- Job: lead a 4.8 mm wire rope on and off a winch drum, and stop slack rope from jumping off the frame.
- Datum: an M6 cross bolt in the frame's nose. The nose is 18 mm thick over its outer faces and 25 mm high, centred on the bolt.
- The drum's axis is 93 mm behind the bolt, at the same height. The rope leaves the drum up to 9.8 mm to either side of the middle, and passes over the bolt with its centre up to 30 mm above it.
- Load: the rope pulls 4,450 N and may be turned sideways by 3 degrees, which presses on the guide with 233 N.
- Wet and gritty rope; outdoor use.
- 50,000 a year.

An inverted U over the nose closes the rope in with one piece and uses the bolt that is already there. It is DC01 strip, 15 mm wide and 2 mm thick, folded in a progressive die, then tumbled and zinc plated.

The sides fit the 18 mm nose and have 6.6 mm holes. The top's inner face is 33 mm above the bolt, so a rope centred at 30 mm passes with 0.6 mm to spare. Below it the window is 20.5 mm high, down to the nose.

The inside bends have a 6 mm radius against the rope's 2.4 mm, so rope pushed sideways slides round the corner and does not wedge.

The side force acts about 17.5 mm above the nose. Shared by two legs that are held at both ends, it gives 233/2 × 17.5/2 = 1,020 N mm on 10 mm³, or about 100 MPa.

CAD program (CadQuery, mm):

```python
"""Rope guide, drawn upside down: the bolt's axis is z through the origin, and the top that goes over the rope lies toward -y."""

import math

import cadquery as cq

M6_HOLE = 6.6
BAR_W = 25
FRAME_T = 4.5
NOSE_GAP = 9
GUIDE_W, GUIDE_T, GUIDE_BEND, GUIDE_TOP = 15, 2, 6, 35
NOSE_W = NOSE_GAP + 2 * FRAME_T


def channel(side, web, width, depth, thickness, radius):
    """Sheet folded to a U: a web from x to x, its outside at y = -depth, and two sides that start where the bends end."""
    outer = radius + thickness
    z, y = width / 2, outer - depth
    flat = z - outer
    mid_out, mid_in = outer * math.sqrt(0.5), radius * math.sqrt(0.5)
    folded = (
        cq.Workplane("YZ", origin=(web[0], 0, 0))
        .moveTo(y, z)
        .threePointArc((y - mid_out, flat + mid_out), (-depth, flat))
        .lineTo(-depth, -flat)
        .threePointArc((y - mid_out, -flat - mid_out), (y, -z))
        .lineTo(y, thickness - z)
        .threePointArc((y - mid_in, -flat - mid_in), (thickness - depth, -flat))
        .lineTo(thickness - depth, flat)
        .threePointArc((y - mid_in, flat + mid_in), (y, z - thickness))
        .close()
        .extrude(web[1] - web[0])
    )
    for middle in ((width - thickness) / 2, (thickness - width) / 2):
        folded = folded.union(
            cq.Workplane("XY", origin=(0, 0, middle))
            .placeSketch(side)
            .extrude(thickness / 2, both=True)
        )
    return folded


def guide_fold():
    foot = GUIDE_T + GUIDE_BEND - GUIDE_TOP
    side = (
        cq.Sketch()
        .push([(0, (BAR_W / 2 + foot) / 2)])
        .rect(GUIDE_W, BAR_W / 2 - foot)
        .reset()
        .vertices(">Y")
        .fillet(GUIDE_T / 2)
        .reset()
        .circle(M6_HOLE / 2, mode="s")
    )
    return side, (-GUIDE_W / 2, GUIDE_W / 2), NOSE_W + 2 * GUIDE_T, GUIDE_TOP, GUIDE_T, GUIDE_BEND


result = channel(*guide_fold())
```
